Job: hold a toy aircraft's soft foam body down on a post, at six places, without crushing it however hard the assembler turns the driver.

Heights count from the top of the post's stud.
- The stud is 4.2 mm across, with a 1.3 mm hole 4.5 mm deep. Its foot is at -1.6, where the foam's underside rests.
- The foam is 5 mm thick here, so its top is at +3.4. Its hole narrows from 8.4 mm below to 7.6 mm above.
- The part goes in from above, through an oval well with a floor of 24 x 18 mm.
- The stock screw is 1.7 x 5 mm and has a head 3.2 mm wide and 1.4 mm high; it should not stand proud.
- Lifting the craft by its body may pull 3 N through one post. A knock pushes the foam sideways with 7.4 N.

Six to a craft, 180,000 a year.

A plain washer would sink into the foam as far as the screw pulled it. This one has a spigot that seats on the post's stud, so the screw tightens plastic on plastic. The flange then stops at +2.9 and squeezes the foam by 0.5 mm every time.

The flange is an oval of 20 x 15 mm, which drops into the well with 1.5 to 2 mm to spare all round. It bears on some 200 mm² of foam, so 3 N gives only 0.015 MPa. The spigot is 7.2 mm across, free in the foam's hole; in a hard knock the foam can lean on it.

A recess 0.8 mm deep underneath fits over the stud and centres the part. From above, a 4.4 mm recess leaves a 1.3 mm floor for the screw, whose head ends 1.2 mm below the flange's top.

It is moulded in ABS between two plain halves that part at the top face. The flange is 1 mm thick.

The model, in build123d:

```python
"""Foam retainer. An oval washer in the well, whose spigot seats on the post, so that the foam is pinched by a set amount.
Heights here count from the floor under the craft; the stud's top, the brief's zero, is at 68.6."""

from build123d import *

WALL, THIN = 1.3, 1                          # of the hard mouldings, where they carry load and where they don't
WELL_Z = 72
WELL_HOLE = 7.6
CLEAR = 1.9
STUD_D, STUD_Z = 4.2, 68.6                   # the post's stud, on which the retainer seats
RETAINER_L, RETAINER_W = 20, 15
PINCH = 0.5                                  # by which the retainer squeezes the well's floor
ON_BASE = (Align.CENTER, Align.CENTER, Align.MIN)


def level(z):
    return Plane.XY.offset(z)


flange_z = WELL_Z - PINCH
with BuildPart() as retainer:
    with BuildSketch(level(flange_z)):
        SlotOverall(RETAINER_L, RETAINER_W, rotation=90)
    extrude(amount=THIN)
    with BuildSketch(level(flange_z)):
        Circle(WELL_HOLE / 2 - 0.2)
    extrude(amount=STUD_Z - 0.8 - flange_z, taper=2)
    with Locations((0, 0, STUD_Z + WALL)):
        Cone(2.2, 2.3, flange_z - STUD_Z, align=ON_BASE, mode=Mode.SUBTRACT)
    with Locations((0, 0, STUD_Z - 0.8)):
        Cylinder(STUD_D / 2 + 0.15, 0.8, align=ON_BASE, mode=Mode.SUBTRACT)
    with Locations((0, 0, STUD_Z + WALL)):
        Hole(CLEAR / 2, WALL)

result = retainer.part
```
